Each hip of a walking-assist frame needs a carrier that hangs the leg's pivot below a 40 mm high, 3 mm thick waist bow, and 200 are needed a year for left and right hips together. With the pivot's centre as datum, four M4 screws come through the bow at 12 mm either side, 60 and 84 mm up; a 12.03 mm pivot pin is pressed in from the bow's side, and its 32 mm flange is held by three M3 screws on a 12 mm radius; a 6 mm stop pin sits on a 15 mm radius, 45 degrees rearward of straight up; and a cover is held by M3 screws 40 and 86 mm up. The leg pulls with 120 N fore and aft, and 60 N sideways, 40 mm below the pivot, is allowed for knocks, in sweat and rain.

Everything mates on two parallel faces, so a flat plate does the job. It is laser-cut from 7075-T6, then drilled, reamed and tapped from one side, and anodised.

The thickness is 6 mm. The pivot pin gets its full press length from that, and the M4 screws find 5 mm of thread beyond the bow. The plate is 40 mm wide and ends in a 20 mm radius round the pivot, which leaves 4 mm outside the pin's flange.

The stop pin sits rearward, so it changes sides between left and right hips. Drilling both holes, each 5.98 mm for a press fit, lets one plate serve both.

Windows between the screw groups save mass. The weakest section is 51.5 mm up, where two 6 mm strips remain. There 60 N sideways gives 60 × (51.5 + 40) / 72 = 76 MPa, less than a sixth of the alloy's yield. A 9 mm bar is left between two windows for the lower cover screw.

The model, in FreeCAD:

```python
"""Hip plate."""

import math
import FreeCAD as App
import Part
from FreeCAD import Vector

HIP_RANGE = (-30, 120)
LEAD = 0.4
TIGHT = 0.02
BELT_Z = 72
BOW_ROW = 12
HIP_PLATE_T, HIP_PLATE_W, HIP_PLATE_TOP = 6, 40, 92
HIP_SCREWS = [(x, BELT_Z + y) for x in (-12, 12) for y in (-BOW_ROW, BOW_ROW)]
HIP_COVER_SCREWS = [(0, 40), (0, 86)]
AXLE_D = 12
AXLE_SCREW_R = 12
HIP_STOP_R = 15
HIP_STOP_D = 6
HIP_MID = sum(HIP_RANGE) / 2


def polar(r, angle, about=(0, 0)):
    return about[0] + r * math.cos(math.radians(angle)), about[1] + r * math.sin(math.radians(angle))


def circle_of(r, count, start=0):
    return [polar(r, start + k * 360 / count) for k in range(count)]


def holes(spots, d, z0, z1):
    return [Part.makeCylinder(d / 2, abs(z1 - z0), Vector(x, y, min(z0, z1))) for x, y in spots]


def sinks(spots, d, mouth, z, way):
    """90 degree countersinks from mouth at z down to d; way is the sign of Z into the piece."""
    deep = (mouth - d) / 2
    return [Part.makeCone(mouth / 2, d / 2, deep, Vector(x, y, z), Vector(0, 0, way)) for x, y in spots]


def seats(spots, d, mouth, floor):
    """Bores with a lead-in at the mouth."""
    return holes(spots, d, mouth, floor) + sinks(spots, d, d + 2 * LEAD, mouth, 1 if floor > mouth else -1)


def window(x, y, width, height, r):
    """Rounded opening through the plate, centred on x, y."""
    box = Part.makeBox(width, height, HIP_PLATE_T, Vector(x - width / 2, y - height / 2, 0))
    upright = [e for e in box.Edges if e.BoundBox.ZLength > HIP_PLATE_T / 2]
    return box.makeFillet(r, upright)


AXIS = [(0, 0)]
HIP_STOPS = {hand: polar(HIP_STOP_R, 90 - hand * HIP_MID) for hand in (1, -1)}
AXLE_SCREWS = circle_of(AXLE_SCREW_R, 3, 90)

w, top, r = HIP_PLATE_W / 2, HIP_PLATE_TOP, 8
right_mid = Vector(*polar(r, 45, (w - r, top - r)), 0)
left_mid = Vector(*polar(r, 135, (r - w, top - r)), 0)
outline = Part.Wire([
    Part.Arc(Vector(-w, 0, 0), Vector(0, -w, 0), Vector(w, 0, 0)).toShape(),
    Part.LineSegment(Vector(w, 0, 0), Vector(w, top - r, 0)).toShape(),
    Part.Arc(Vector(w, top - r, 0), right_mid, Vector(w - r, top, 0)).toShape(),
    Part.LineSegment(Vector(w - r, top, 0), Vector(r - w, top, 0)).toShape(),
    Part.Arc(Vector(r - w, top, 0), left_mid, Vector(-w, top - r, 0)).toShape(),
    Part.LineSegment(Vector(-w, top - r, 0), Vector(-w, 0, 0)).toShape(),
])
plate = Part.Face(outline).extrude(Vector(0, 0, HIP_PLATE_T))

plate = plate.cut(window(0, 62.5, 13, 36, 4))
for y in (BELT_Z, 50):
    plate = plate.cut(window(0, y, 28, 11, 4))
plate = plate.cut(window(0, 27, 26, 17, 6))

cutters = seats(AXIS, AXLE_D, 0, HIP_PLATE_T)
cutters += seats(HIP_STOPS.values(), HIP_STOP_D - TIGHT, 0, HIP_PLATE_T)
cutters += holes(HIP_SCREWS, 4, 0, HIP_PLATE_T)
cutters += holes(HIP_COVER_SCREWS + AXLE_SCREWS, 3, 0, HIP_PLATE_T)
for cutter in cutters:
    plate = plate.cut(cutter)

result = plate.removeSplitter()
Part.show(result)
```
